On a firefighting robot the camera stands on a steel tube of 50 mm outside diameter and 2 mm wall. This part joins the tube's lower end, square, to the deck, which is 6 mm thick there with its stiffener. The deck has four 6.6 mm holes on a 30 mm circle about the tube's axis and is reached only from below. Four leads rise through the middle into the tube, by a bought bush that needs a 16 mm hole. The head weighs about 1.2 kg, 362 mm up, and sees jolts of 5 g. Spray and hot gases strike the joint from above and must not get into the hull. One is needed for each of 25 robots a year.

The deck's holes lie inside the tube, so nobody can hold a nut there. The foot must carry the threads itself. It is a mild steel disc of 8 mm, cut by laser, drilled and tapped with four M6 holes, and then welded to the tube.

An M6 x 12 screw passes 6 mm of deck and stiffener and engages 6 mm, so its tip stays 2 mm inside the disc and can't chafe the leads. No screw shows outside.

The disc is 76 mm across. The 13 mm rim round the tube gives room for the weld and a broad face for sealant on the deck. It also gives leverage: a jolt of 59 N at 362 mm makes 21 N m, which the two far screws hold with some 220 N each.

The 16 mm hole in the middle takes the cable bush. Threads and bore are masked when the post is coated.

The part in CadQuery (millimetres):

```python
"""Post foot."""

import cadquery as cq

POST_FOOT_D = 76
POST_PLATE_T = 8
POST_PCD = 30
LEAD_HOLE = 16


def make_post_plate(d):
    """Foot or cap of the post; the leads pass through its middle."""
    return (
        cq.Workplane("XY")
        .circle(d / 2)
        .extrude(POST_PLATE_T)
        .faces(">Z")
        .workplane()
        .hole(LEAD_HOLE)
        .polarArray(POST_PCD / 2, 45, 360, 4)
        .hole(6)
    )


result = make_post_plate(POST_FOOT_D)
```
